- Job: carry part of a front caster's load across a robot's base plate to its lengthwise rib.
- Datum: the robot's middle line, on the base's top face. The lengthwise rib's outer face is 130 mm out, and it is 30 mm high here.
- The base is 8 mm weldable steel, reaching 345 mm out; it may be slotted.
- The caster's centre is 210 mm out. On a twisted floor, in a hard stop, it pushes up with 4.6 kN; half of this reaches the base beside the rib.
- One rib stands on each side of the robot. 3,000 are needed a year, for dry indoor use.

Half the caster's load, 2.3 kN, acts 80 mm out from the lengthwise rib, so the root must take 184 Nm. An upright strip of S355, 8 mm thick and 30 mm high, has a section modulus of 1,200 mm³ and sees 153 MPa even without help from the base. It also matches the height of the rib that it meets.

The strip runs from 130 to 262 mm, past the caster's centre. Its outer end slopes down to 16 mm. Laser cutting gives the whole outline in one step, and because the piece is flat, the same rib turned round serves the other side. Two 30 mm tenons set its position for welding; they are 7 mm deep, so they stay inside the 8 mm plate.

CAD program (build123d, mm):

```python
"""Side rib."""

from build123d import *

BASE_T = 8
RIB_T = 8
RIB_H = 30
RIB_X = 126
NOTCH_X = 268
WELD_PLAY = 0.3
TENON = 30
SIDE_TENONS = (165, 235)
CUT = Mode.SUBTRACT


def level(z):
    return Plane.XY.offset(z)


def outline(points, plane=Plane.XY, radius=0):
    """A closed polygon, with all its corners rounded if a radius is given."""
    face = Face(Wire.make_polygon([(*p, 0) for p in points]))
    face = face if face.normal_at().Z > 0 else Face(Wire.make_polygon([(*p, 0) for p in points[::-1]]))
    return plane * (face.fillet_2d(radius, face.vertices()) if radius else face)


def rib(edge, tenons, holes=(), slots=(), t=RIB_T):
    """A rib lying flat: X along it, Y up from the base plate. A hole is (x, y, diameter), a halving slot (x, width, from, to)."""
    with BuildPart() as bar:
        with BuildSketch(level(-t / 2)):
            add(outline(edge))
            with Locations(*((x, 0) for x in tenons)):
                Rectangle(TENON, 2 * (BASE_T - 1))
            for x, y, d in holes:
                with Locations((x, y)):
                    Circle(d / 2, mode=CUT)
            for x, width, low, high in slots:
                with Locations((x, (low + high) / 2)):
                    Rectangle(width + WELD_PLAY, high - low + WELD_PLAY, mode=CUT)
        extrude(amount=t)
    return bar.part


root = RIB_X + RIB_T / 2

result = rib([(root, 0), (NOTCH_X - 6, 0), (NOTCH_X - 6, 16), (NOTCH_X - 22, RIB_H), (root, RIB_H)], SIDE_TENONS)
```
